Two 10 × 26 × 8 ball bearings carry a small gear shaft in a robot's wrist, and something must hold their inner rings 20 mm apart while a screw on the shaft's end clamps the whole stack with up to 2 kN. The shaft is 10.01 mm in diameter and turns at up to 5900 rpm; the inner rings are about 15 mm across, and the outer rings are held apart by a standing sleeve of 22 mm bore that is also 20 mm long. It runs in grease at 400 a year, one in each robot.

What counts is the length. If it differs from the outer sleeve's 20 mm, the clamping screw loads the balls sideways or leaves them slack. The spacer is therefore faced to the same length as the sleeve, with both ends square.

It is turned from steel C45, which won't creep under the clamp as a plastic or soft metal might. The bore is reamed to 10.2, so it slides over the journal and leaves the centring to the bearings.

The outside is 13 mm. That is less than the inner rings, so it can't touch balls or shields, and it stays 4.5 mm clear of the standing sleeve. After a 0.3 mm chamfer each end face reaches out to 12.4 mm, and the inner ring's own rounded corner, up to 0.6 mm wide, keeps the two from touching inside 11.2 mm. That leaves 22 mm², on which 2 kN presses with 2000 / 22 = 91 MPa, which C45 bears easily.

The part in OpenSCAD (millimetres):

```openscad
// Bearing spacer.

$fn = 96;

PINION_BEARINGS = [20, 48];

SPACER_BORE = 10.2;
SPACER_DIAMETER = 13;
SPACER_LENGTH = PINION_BEARINGS[1] - PINION_BEARINGS[0] - 8;
SPACER_LEAD_IN = 0.3;


// Half section of a sleeve, with a lead-in at each end.
module chamfered(d, length, bore, c) {
    polygon([
        [bore / 2, 0],
        [d / 2 - c, 0],
        [d / 2, c],
        [d / 2, length - c],
        [d / 2 - c, length],
        [bore / 2, length]
    ]);
}


rotate_extrude()
    chamfered(SPACER_DIAMETER, SPACER_LENGTH, SPACER_BORE, SPACER_LEAD_IN);
```
